On a steered wheel axle of 25 mm diameter, the outermost ball bearing must be kept 16 mm from the fork leg beside it. The bearing's inner ring is 33.6 mm across at its face and stands still with the axle, while everything outside that diameter turns. Screws at the axle's ends clamp legs, bearings and whatever lies between them with up to 20 kN. Mud and water reach the place, and 300 pieces are made a year.

The piece only passes on a clamping force, so a plain ring will do, turned and bored from S235 tube to a length of 16 mm.

Its outside diameter is 32 mm: inside the 33.6 mm inner ring, so it can't touch the parts that turn. The bore is 26 mm, 1 mm larger than the axle, so it slides on without a fit and without scratching the seats.

With 0.5 mm chamfers, the end faces run from 27 to 31 mm, which is 182 mm². At 20 kN that makes 110 MPa, less than half the yield strength of S235, so a better steel would bring nothing. Both ends are faced square, since a tapered ring would tilt the bearing. Mud and water would rust bare S235, so the finished ring is electroplated with zinc; the coat is thin and even enough to leave the ends square, and the loose bore has room for it.

The model, in CadQuery:

```python
"""End spacer."""

import cadquery as cq

AXLE_D = 25
END_SPACER_L = 16
SPACER_D = 32

length = END_SPACER_L
edge = 0.5

result = (
    cq.Workplane("XY")
    .circle(SPACER_D / 2)
    .circle((AXLE_D + 1) / 2)
    .extrude(length)
    .faces("<Z or >Z")
    .edges()
    .chamfer(edge)
)
```
